- The free end of a steel worm needs a bearing; this pin is it. The worm tilts a robot's head and turns at up to 250 rpm, greased.
- Datum: the worm's upper end face, heights upward.
- Worm: bore of 4.04 mm with a 0.3 mm lead-in, end face 10.5 mm across. The motor's shaft fills the bore from below up to -26.
- Seat: a reamed hole of 7.02 mm, in line with the worm, through a leg from +8.9 to +17.9. An M4 set screw meets the pin at +13.4.
- The pin is fitted from above, with the worm in place.
- End play of the worm: 0.05 mm, set at assembly.
- Loads: 267 N upward thrust and about 140 N sideways, when the head's clutch slips.
- 3,000 a year.

A ball bearing would need a larger seat and a second piece for the thrust. At this speed a stepped bronze pin takes both loads, and phosphor bronze runs well on greased steel.

The tip is 3.96 mm across and reaches 9 mm into the bore with 0.08 mm play. Sideways load bends its root with 140 × 4.5 / 6.1 = 103 MPa, which the bronze stands. The step to 6.99 mm is the thrust face: about 21.5 mm² on the worm's end, or 12 MPa.

Both diameters are turned in one set-up, so tip and seat run true to each other. The body is 20 mm long. It crosses the gap to the leg, fills the leg, and stands about 2 mm above it, where it can be pressed down on a feeler gauge. The set screw then locks it at that height, so no length needs a close tolerance.

The model, in CadQuery:

```python
"""Worm pivot. The worm runs on its tip and against its shoulder; it is pushed down on a feeler gauge, and locked."""

import cadquery as cq

SMALL_PILOT = 7
PIVOT_L = 20
PIVOT_TIP = (3.96, 9)

PIVOT_OUTLINE = [
    (PIVOT_TIP[0] / 2 - 0.4, -PIVOT_TIP[1]),
    (PIVOT_TIP[0] / 2, 0.4 - PIVOT_TIP[1]),
    (PIVOT_TIP[0] / 2, 0),
    (SMALL_PILOT / 2 - 0.005, 0),
    (SMALL_PILOT / 2 - 0.005, PIVOT_L),
]

pivot = (
    cq.Workplane("XZ")
    .polyline([(0, -PIVOT_TIP[1]), *PIVOT_OUTLINE, (0, PIVOT_L)])
    .close()
    .revolve(360, (0, 0, 0), (0, 1, 0))
)

result = pivot
```
